This piece forms a small wing beside each wheel of a toy car, at nose and tail, and a year's production takes 80,000. It is pushed by hand on a 6 mm bearing tube that ends 11 mm outside the frame, and sits against the frame; a loose 7.5 mm ring turns just beyond the tube's end and should run on the tube, yet meet the wing if the tube creeps inward. The axle is 31 mm above the floor, of which 15 mm must stay clear, and at the left rear a motor that stands 2 mm out of the frame comes to 20 mm from the axle's centre, ahead of it and 40° up.

I use 10 mm EVA foam sheet, die cut. Against the frame it leaves 1 mm of the 11 mm tube standing out, so the ring runs on the tube and not on foam. If the tube creeps by that 1 mm, the ring meets the wing and stops it.

The outline is a plain triangle: the rounded tip is 21.6 mm from the hole's centre, the heel 9 mm, and the heel is 17.2 mm wide. One shape serves all four corners, pointing forward at the nose and back at the tail. At the left rear only the heel then faces the motor, and its corners reach less than 13 mm.

The hole is 5.4 mm, so the foam grips the tube and holds the angle that the child sets. Tip down, the wing would leave only 9 mm above the floor, so the instructions must show that angle. The thinnest foam beside it is 3.4 mm.

The model, in FreeCAD:

```python
"""Wedge."""

import FreeCAD as App
import Part
from FreeCAD import Vector

FOAM_GRIP = 0.6  # holes in foam are this much under what they hold
BEARING_D = 6
FOAM_T, CORNER_R = 10, 0.5  # firm closed-cell EVA sheet, as are the wheels
WEDGE_TIP, WEDGE_HEEL, WEDGE_W = 23, 9, 17.5  # from its hole
WEDGE_OUTLINE = [(WEDGE_TIP, 0), (-WEDGE_HEEL, WEDGE_W / 2), (-WEDGE_HEEL, -WEDGE_W / 2)]
WEDGE_HOLES = [((0, 0), BEARING_D - FOAM_GRIP)]
outline = WEDGE_OUTLINE
holes = WEDGE_HOLES

points = [Vector(x, y, 0) for x, y in outline]
piece = Part.Face(Part.makePolygon(points + points[:1])).extrude(Vector(0, 0, FOAM_T))
corners = [e for e in piece.Edges if e.BoundBox.ZLength > FOAM_T / 2]
piece = piece.makeFillet(CORNER_R, corners)
for (x, y), d in holes:
    piece = piece.cut(Part.makeCylinder(d / 2, FOAM_T, Vector(x, y, 0)))

result = piece
Part.show(result)
```
